In a compact servo, the second reduction wheel turns round a fixed tower, 6.8 mm across and 5.3 mm high above the deck, that stands in its way. It is driven on 9.2 mm centres by an 11-tooth pinion of module 0.3, 20°, shift +0.42, whose teeth are free from 1.25 to 3.45 mm above the deck; another wheel turns below 1.25 mm. The required ratio is about 4.5. Its 0.25 N·m goes into a coaxial 11-tooth pinion, module 0.3 and shift +0.32, which starts at 5.4 mm with its lower teeth turned down to 3.6 mm. From 3.5 mm up, a neighbouring gear comes within 5.7 mm of the axis; above 8.8 mm another wheel crosses. The cover leaves a radius of 8.2 mm.

The driving teeth are low and the driven pinion starts above the tower, so the wheel becomes a toothed rim with a hollow drum on top. Forty-nine teeth with a +0.3 shift give a ratio of 4.45 and a 15.5 mm tip circle. The rim is 1 mm thick and starts 1.6 mm above the deck, 0.35 mm clear of the wheel below.

The drum is 8 mm inside, 0.6 mm off the tower all round, and 9.8 mm outside, 0.8 mm from the neighbouring gear. Its roof is 1.5 mm thick and clears the tower's top by 0.1 mm.

The roof has a broached hole in the form of the pinion's turned-down teeth, 0.01 mm tight, so torque passes from tooth to tooth. It is countersunk on top, where the pinion enters. I turn and hob the wheel from 16MnCr5 and harden it, as the mesh carries about 34 N on a 1 mm face.

CAD program (CadQuery, mm):

```python
"""Wheel 2; z = 0 is the underside of its rim, 1.6 mm above the deck."""

from math import acos, cos, degrees, pi, radians, sin, tan
import cadquery as cq

EDGE = 0.15
FIT = 0.05


class Gear:
    def __init__(self, module, teeth, shift=0):
        self.module, self.teeth, self.shift = module, teeth, shift


WHEEL_2, PINION_2 = Gear(0.3, 49, 0.3), Gear(0.3, 11, 0.32)
PRESSURE_ANGLE, BACKLASH = 20, 0.012
WHEEL_2_T = 1
DRUM_D = 9.8
DRUM_H = 5.3
DRUM_EDGE = 0.4
DRUM_BORE, DRUM_ROOF = 8, 1.5
SMALL_STUB_D = 3.6
SMALL_PILOT_D = 3.1
STUB_PRESS = 0.01


def polar(r, angle):
    return r * cos(radians(angle)), r * sin(radians(angle))


def tip_d(gear):
    return gear.module * (gear.teeth + 2 + 2 * gear.shift)


def root_d(gear):
    return gear.module * (gear.teeth - 2.5 + 2 * gear.shift)


def base_d(gear):
    return gear.module * gear.teeth * cos(radians(PRESSURE_ANGLE))


def half_tooth(gear, d):
    """Half the angle of an involute tooth on the circle d."""
    pressure, roll = radians(PRESSURE_ANGLE), acos(min(base_d(gear) / d, 1))
    thickness = gear.module * (pi / 2 + 2 * gear.shift * tan(pressure)) - BACKLASH
    return degrees(thickness / (gear.module * gear.teeth) + tan(pressure) - pressure - tan(roll) + roll)


def teeth(gear):
    """The outline of a spur gear, with a tooth on +x."""
    root, tip, pitch = root_d(gear), tip_d(gear), 360 / gear.teeth
    flank = [(d / 2, half_tooth(gear, d)) for d in (root, (2 * root + tip) / 3, tip)]
    outline = cq.Workplane("XY").moveTo(*polar(root / 2, flank[0][1] - pitch))
    for k in range(gear.teeth):
        rising, falling = ([polar(r, k * pitch + side * a) for r, a in flank] for side in (-1, 1))
        outline = (
            outline.lineTo(*rising[0])
            .threePointArc(rising[1], rising[2])
            .lineTo(*falling[2])
            .threePointArc(falling[1], falling[0])
        )
    return outline.close()


def socket_points(pinion, pilot_d, stub_d):
    """The broached hole that grips a pinion's turned-down teeth."""
    points = []
    for k in range(pinion.teeth):
        for side, d in ((-1, pilot_d), (-1, stub_d), (0, stub_d), (1, stub_d), (1, pilot_d)):
            points.append(polar((d - STUB_PRESS) / 2, k * 360 / pinion.teeth + side * half_tooth(pinion, d)))
    return points


wheel = (
    teeth(WHEEL_2)
    .extrude(WHEEL_2_T)
    .faces(">Z")
    .workplane()
    .circle(DRUM_D / 2)
    .extrude(DRUM_H - WHEEL_2_T)
    .faces(">Z")
    .edges()
    .chamfer(DRUM_EDGE)
    .faces("<Z")
    .workplane()
    .hole(DRUM_BORE, DRUM_H - DRUM_ROOF)
)

# What a wheel loses to its pinion: the toothed hole, countersunk on its mouth.
socket = cq.Workplane("XY").polyline(socket_points(PINION_2, SMALL_PILOT_D, SMALL_STUB_D)).close().extrude(DRUM_H)
wheel = (
    wheel.cut(socket)
    .copyWorkplane(cq.Workplane("XY", origin=(0, 0, DRUM_H)))
    .cskHole(SMALL_PILOT_D - 2 * EDGE, SMALL_STUB_D + 2 * FIT, 90)
)

result = wheel
```
